We need the fixed base on which a bench vise turns. Heights count from the bench top, radii from the swivel axis.

- Bench: three 5/8 inch bolts on a 240 mm circle, left, right and behind. The bench's front edge is 111.5 mm from the axis.
- Vise body: a flat round foot of 92 mm radius, resting at height 46.
- Pivot bolt, fitted from below: 24.9 mm shoulder, 32.2 mm long, ending at the foot. Its head is 38 mm across and 11 mm high and must clear the bench.
- Lock bolt, 72 mm from the axis: 12 mm shank and a wedge head 32 mm long, 26 mm wide and 12 mm high, with 45 degree upper flanks. Tight, the head's top is at height 37, pulling up with about 4 kN. It must travel the full circle, and go in before the base is bolted down.

Filings and oil fall on it. 2,000 a year.

The lock bolt's full circle asks for an undercut ring groove, which a core forms in a sand casting without machining. So: cast iron, with only the faces, bore and holes cut.

- The groove has a 15 mm neck and 45° flanks opening to 29 mm. Its floor at height 22 lets the wedge drop 3 mm when loosened.
- A 32° window, about 40 mm long at the groove, joins it to the hollow underside. The 32 mm head enters there.
- The hub is bored 25 mm. Its recess, 42 mm wide and 14 deep, leaves the bolt's head 2.8 mm above the bench. The 32 mm between recess and top gives the shoulder 0.2 mm of play.
- Three lugs, 22 mm high, have 17.5 mm holes and 34 mm flat seats for washers.
- A pocket in the top saves iron. Six 7 mm holes drain it and take the fixture's screws, as the bell shape is awkward to chuck.

The part in CadQuery (millimetres):

```python
"""Base."""

import math

import cadquery as cq

STOCK = 2.5
BASE_R = 106.5
BASE_H = 46
LUG_AT, LUG_R, LUG_H, LUG_HOLE = 120, 27, 22, 17.5  # holes for 5/8 inch bench bolts
LUG_SEAT_D = 34  # clears the blend, so that a 5/8 inch SAE washer lies flat
LUG_ANGLES = (90, 180, 270)  # none at the bench's edge
RING_R, RING_NECK, RING_W, RING_FLOOR, RING_LIP = 72, 15, 29, 22, 38  # dovetail ring groove, left as cored
HUB_R, HUB_BORE, HUB_RECESS, HUB_SEAT = 32, 25, 42, 14
HOLLOW_R, HOLLOW_H, POCKET_R, WINDOW_ANGLE = 92, 11, 26, 32
DRAIN_AT, DRAIN_D, DRAIN_COUNT = 41, 7, 6  # drain the pocket, and take the fixture's screws
FOOT_R = 92


def turned(outline, angle=360):
    """An outline of (radius, z), revolved about z."""
    return cq.Workplane("XZ").polyline(outline).close().revolve(angle, (0, 0), (0, 1))


def ring_section(*steps):
    """Corners (radius, z) of the ring groove, or of the window below it, from (width, z)."""
    return [(RING_R + way * width / 2, z) for way in (1, -1) for width, z in steps[::way]]


def flank_z(width):
    """Height at which the groove's 45 degree flanks are so far apart."""
    return RING_LIP - (width - RING_NECK) / 2


def lug_point(angle):
    """A point on the round end of the lug."""
    a = math.radians(angle)
    return (LUG_AT + LUG_R * math.cos(a), LUG_R * math.sin(a))


def base_casting():
    lug = (
        cq.Workplane("XY", origin=(0, 0, -STOCK))
        .moveTo(LUG_AT + LUG_R, 0)
        .threePointArc(lug_point(34), lug_point(68))
        .tangentArcPoint((88, 51), relative=False)
        .lineTo(70, 45)
        .lineTo(70, 0)
        .mirrorX()
        .extrude(LUG_H + STOCK, taper=8)
    )
    lug = lug.faces(">Z").edges("%CIRCLE").fillet(4)

    part = (
        cq.Workplane("XZ")
        .spline([(BASE_R, -STOCK), (104, 18), (99, 38), (FOOT_R - 0.5, BASE_H + STOCK)])
        .lineTo(0, BASE_H + STOCK)
        .lineTo(0, -STOCK)
        .close()
        .revolve(360, (0, 0), (0, 1))
    )
    for angle in LUG_ANGLES:
        part = part.union(lug.rotate((0, 0, 0), (0, 0, 1), angle))
    # blend the lugs into the bell; the edge furthest along x is the bell's own seam
    part = part.edges("%BSPLINE and (not >X)").fillet(8)

    pocket = turned([(POCKET_R, 60), (POCKET_R + 2, 24), (47, 24), (49, 60)])  # lightening pocket
    return part.cut(pocket.faces("<Z").edges().fillet(4))


def base_core():
    """The ring groove, the hollow underside, and the window between them by which the lock bolt enters."""
    groove = turned(
        ring_section((RING_W, RING_FLOOR), (RING_W, flank_z(RING_W)), (RING_NECK, RING_LIP), (RING_NECK, BASE_H + 15))
    )
    groove = groove.faces("<Z").edges().fillet(2.5)
    hollow = turned([(HUB_R, -20), (HOLLOW_R + 2, -20), (HOLLOW_R, HOLLOW_H), (HUB_R + 2, HOLLOW_H)])
    hollow = hollow.faces(">Z").edges().fillet(4)
    window = turned(ring_section((RING_W, HOLLOW_H - 2), (RING_W, RING_FLOOR + 5)), WINDOW_ANGLE)
    window = window.rotate((0, 0, 0), (0, 0, 1), -WINDOW_ANGLE / 2)
    return groove.union(hollow).union(window)


part = (
    base_casting()
    .cut(base_core())
    .intersect(cq.Workplane("XY").circle(2 * BASE_R).extrude(BASE_H))
    .cut(cq.Workplane("XY").circle(HUB_BORE / 2).extrude(BASE_H))
    .cut(cq.Workplane("XY").circle(HUB_RECESS / 2).extrude(HUB_SEAT))
    .cut(cq.Workplane("XY").polarArray(DRAIN_AT, 0, 360, DRAIN_COUNT).circle(DRAIN_D / 2).extrude(BASE_H))
)

bolt_hole = cq.Workplane("XY", origin=(LUG_AT, 0, 0)).circle(LUG_HOLE / 2).extrude(BASE_H)
bolt_seat = cq.Workplane("XY", origin=(LUG_AT, 0, LUG_H)).circle(LUG_SEAT_D / 2).extrude(BASE_H)
for angle in LUG_ANGLES:
    part = part.cut(bolt_hole.rotate((0, 0, 0), (0, 0, 1), angle))
    part = part.cut(bolt_seat.rotate((0, 0, 0), (0, 0, 1), angle))

result = part
```
